This is the lowest plate of an 8-inch quadcopter frame. We need 2,000 a year. The origin is on the centre line, midway between the rotor rows, with y toward the tail.

Four arms lie on its top face. M3 screws from below hold them at (±34.5, -44), (±31, -31), (±31, 14) and (±32, 33). More M3 screws enter 5 mm posts at (±22.5, -138.5) and (±20.5, 113.5). Soft sleeves up to 8.2 mm across cover these posts. All heads are 5.7 mm across.

Boards mount on 20 and 30.5 mm square M3 patterns centred at y = -91 and 65.5. A third station at y = -9.5 belongs to the plate above the arms: its 30.5 mm screws start under your plate, but its 20 mm screws must bear on that upper plate, heads included.

Each arm pries with up to 145 N at its outer screw and 120 N at its inner end, a fork round one of the third station's 30.5 mm screws. Screw lengths allow 2 mm for the plate. Expect wet grass and crashes; save weight.

The arms need a flat, stiff seat, and everything else should be light. I mill the plate from 2 mm 7075-T6 and anodise it.

The top face stays flat. Pockets from below leave a 0.6 mm floor, 1 mm rims and 1.5 mm ribs that run from the arm screws to the inner board screws, where the prying forces act. Bosses carry the 5.7 mm screw heads: 8 mm across at the arms and end posts, 6 mm at the front and rear boards.

Ahead of and behind the arms the body narrows to 36.6 mm and swells round the outer board holes and the end posts. At the central station, 6.2 mm holes let the heads of the 20 mm pattern through to the upper plate.

The arm holes are 3.1 mm, closer than the 3.2 mm of the other M3 holes, because two screws set each arm's heading. Pockets and the 0.3 mm lead-ins are all on the underside, so one set-up cuts everything.

The model, in build123d:

```python
"""Base plate."""

import math
from collections import namedtuple
from build123d import *

Round = namedtuple("Round", "x y r")
UP = (0, 0, 1)
PLATE = 2
CORNER = 1.5  # smallest inside radius, for a 2.5 mm cutter
LEAD_IN = 0.3  # on the side of a hole that its screw enters
FLOOR = 0.6
RIM = 1
RIB = 1.5
BOSS = 3
CLAMP_BOSS = 4
LEAST_FIELD = 4  # mm2, measured CORNER inside a pocket's walls; smaller ones stay solid
M3_CLEAR = 3.2
ROOT_HOLE = 3.1  # a closer fit where two screws set an arm's heading
HEAD_PASS = 6.2  # lets a screw's head through
SLEEVE_D = 8.2
NOSE_POST, FRONT_POST, REAR_POST, TAIL_POST = (22.5, -138.5), (34.5, -44), (32, 33), (20.5, 113.5)
FRONT_NUT, REAR_NUT = (31, -31), (31, 14)
LOBE, ROOT_LOBE, SHOULDER = 4.7, 5.5, 4  # radii round the screws
SMALL_PATTERN, LARGE_PATTERN = 20, 30.5
NOSE_STATION, STACK_STATION, VIDEO_STATION = -91, -9.5, 65.5
WAIST = Round(49.5, -8.5, -22.5)
CLAMP_EDGE = [Round(*FRONT_POST, ROOT_LOBE), Round(*FRONT_NUT, ROOT_LOBE), WAIST, Round(*REAR_NUT, ROOT_LOBE), (34, 24, 15), Round(*REAR_POST, SHOULDER)]
BASE_HALF, BOARD_LOBE = 18.3, 6.5
BASE_NOSE = [(3.5, -144.7, 4), (9.5, -135.5, 3), Round(*NOSE_POST, LOBE), (BASE_HALF, -128.5, 10)]
BASE_FRONT_ROOT, BASE_REAR_ROOT = (BASE_HALF, -52, 8), (BASE_HALF, 31.5, 4)
BASE_TAIL = [(22, 100, 10), (22, 108, 5), Round(*TAIL_POST, SLEEVE_D / 2), Round(0, 104.3, -14.3)]
NOSE_DIAMOND = [(0, -142, CORNER), (6.4, -130.6, 3), (2.5, -122, 3)]
BASE_WINDOWS = [  # y of the middle, width, length, corner radius
    (-111.2, 14, 9.6, 3.5), (-93.7, 12.6, 16.6, 5.5), (-72.5, 12.6, 18, 3), (43, 15, 13, 3), (67, 15, 15, 4),
]
STACK_OPENING = [(4.7, -12, 2.5), (4.7, -4.7, 4), (12, -4.7, 2.5), (12, 4.7, 2.5), (4.7, 4.7, 4), (4.7, 12, 2.5)]
TIE_SLOT_AT, TIE_SLOT_LENGTH, TIE_SLOT_WIDTH, TIE_SLOT_ANGLE = (6, 24), 10, 4.2, 65
FRONT_FORK, REAR_FORK = ((LARGE_PATTERN / 2, STACK_STATION + way * LARGE_PATTERN / 2) for way in (-1, 1))
CLAMP_RIBS = [  # from each arm's screws to its fork, and across the body
    [(0, FRONT_POST[1]), FRONT_POST, FRONT_FORK], [FRONT_NUT, FRONT_FORK], [(0, REAR_POST[1]), REAR_POST, REAR_FORK], [REAR_NUT, REAR_FORK],
]
BASE_RIBS = [*CLAMP_RIBS, [(17.5, -62), FRONT_FORK], [REAR_FORK, (17.5, 44)], [(7, -102), (7, FRONT_POST[1])]]


def contour(nodes):
    """The face inside an anticlockwise list of corners and rounds, bounded by tangent lines and arcs."""
    centres = [Vector(n[0], n[1]) for n in nodes]
    wraps = [n.r if isinstance(n, Round) else 0 for n in nodes]
    ways = []
    for k in range(len(nodes)):
        span = centres[k] - centres[k - 1]
        ways.append(span.normalized().rotate(Axis.Z, -math.degrees(math.asin((wraps[k] - wraps[k - 1]) / span.length))))
    arcs = []
    for node, centre, wrap, way_in, way_out in zip(nodes, centres, wraps, ways, ways[1:] + ways[:1]):
        back = 0 if wrap else node[2] * math.tan(math.radians(way_in.get_angle(way_out)) / 2)
        start = centre + way_in.rotate(Axis.Z, -90) * wrap - way_in * back
        end = centre + way_out.rotate(Axis.Z, -90) * wrap + way_out * back
        arcs.append(Edge.make_tangent_arc(start, way_in, end))
    lines = [Edge.make_line(a @ 1, b @ 0) for a, b in zip(arcs, arcs[1:] + arcs[:1])]
    return Face(Wire([edge for pair in zip(arcs, lines) for edge in pair]))


def opposite(nodes):
    """The same nodes on the -x side, still anticlockwise."""
    return [Round(-n.x, n.y, n.r) if isinstance(n, Round) else (-n[0], *n[1:]) for n in reversed(nodes)]


def whole(half):
    return half + opposite([n for n in half if n[0]])


def symmetric(half):
    return contour(whole(half))


def both_sides(*places):
    return [(side * x, y) for x, y in places for side in (1, -1)]


def square(station, pitch):
    return both_sides((pitch / 2, station - pitch / 2), (pitch / 2, station + pitch / 2))


def board_lobes(station):
    """The base plate's edge where it swells round a station's outer holes."""
    x, reach = LARGE_PATTERN / 2, BOARD_LOBE + 1
    return [node for y in (station - x, station + x) for node in ((BASE_HALF, y - reach, 3), Round(x, y, BOARD_LOBE), (BASE_HALF, y + reach, 3))]


def mouths(edges, *diameters):
    """The rims of the holes of these sizes."""
    return [edge for edge in edges.filter_by(GeomType.CIRCLE) if edge.is_closed and round(2 * edge.radius, 2) in diameters]


def pockets(plate, bosses, ribs):
    """The fields of a plate's underside between its rims, its bosses {radius: places} and its ribs, which are given for the +x half."""
    face = Pos(Z=-PLATE) * plate.faces().sort_by(Axis.Z)[-1]
    with BuildSketch() as cores:
        offset(Face(face.outer_wire()), -RIM - CORNER, mode=Mode.ADD)
        offset([Face(window) for window in face.inner_wires()], RIM + CORNER, mode=Mode.SUBTRACT)
        for radius, places in bosses.items():
            with Locations(places):
                Circle(radius + CORNER, mode=Mode.SUBTRACT)
        for rib in ribs:
            for start, stop in zip(both_sides(*rib), both_sides(*rib[1:])):
                SlotCenterPoint((Vector(start) + Vector(stop)) / 2, stop, RIB + 2 * CORNER, mode=Mode.SUBTRACT)
    return offset([core for core in cores.faces() if core.area > LEAST_FIELD], CORNER, mode=Mode.PRIVATE)


def clamp_openings():
    """What this plate and the one above the arms share: the cross under the stack, and two slots for a cable tie."""
    with BuildSketch() as openings:
        with Locations((0, STACK_STATION)):
            add(symmetric(STACK_OPENING))
        for place, side in zip(both_sides(TIE_SLOT_AT), (1, -1)):
            with Locations(place):
                SlotOverall(TIE_SLOT_LENGTH, TIE_SLOT_WIDTH, rotation=side * TIE_SLOT_ANGLE)
    return openings.sketch


POST_PLACES, END_PLACES = both_sides(FRONT_POST, REAR_POST), both_sides(NOSE_POST, TAIL_POST)
NUT_PLACES = both_sides(FRONT_NUT, REAR_NUT, FRONT_FORK, REAR_FORK)

edge = [*BASE_NOSE, *board_lobes(NOSE_STATION), BASE_FRONT_ROOT, *CLAMP_EDGE, BASE_REAR_ROOT, *board_lobes(VIDEO_STATION), *BASE_TAIL]
board_places = [place for station in (NOSE_STATION, VIDEO_STATION) for pitch in (SMALL_PATTERN, LARGE_PATTERN) for place in square(station, pitch)]
with BuildPart() as plate:
    extrude(symmetric(edge), PLATE)
    extrude(symmetric(NOSE_DIAMOND), PLATE, mode=Mode.SUBTRACT)
    extrude(clamp_openings(), PLATE, mode=Mode.SUBTRACT)
    with BuildSketch():
        for y, width, length, radius in BASE_WINDOWS:
            with Locations((0, y)):
                RectangleRounded(width, length, radius)
    extrude(amount=PLATE, mode=Mode.SUBTRACT)
    # no arm lies under a small stack's screws, so their heads pass through and bear on the upper plate
    with Locations(square(STACK_STATION, SMALL_PATTERN)):
        Hole(HEAD_PASS / 2)
    bosses = {CLAMP_BOSS: POST_PLACES + NUT_PLACES + END_PLACES, BOSS: board_places}
    extrude(pockets(plate, bosses, BASE_RIBS), PLATE - FLOOR, UP, mode=Mode.SUBTRACT)
    with Locations(POST_PLACES + both_sides(FRONT_NUT, REAR_NUT)):
        Hole(ROOT_HOLE / 2)
    with Locations(END_PLACES + square(STACK_STATION, LARGE_PATTERN) + board_places):
        Hole(M3_CLEAR / 2)
    chamfer(mouths(plate.edges().group_by(Axis.Z)[0], ROOT_HOLE, M3_CLEAR), LEAD_IN)

result = plate.part
```
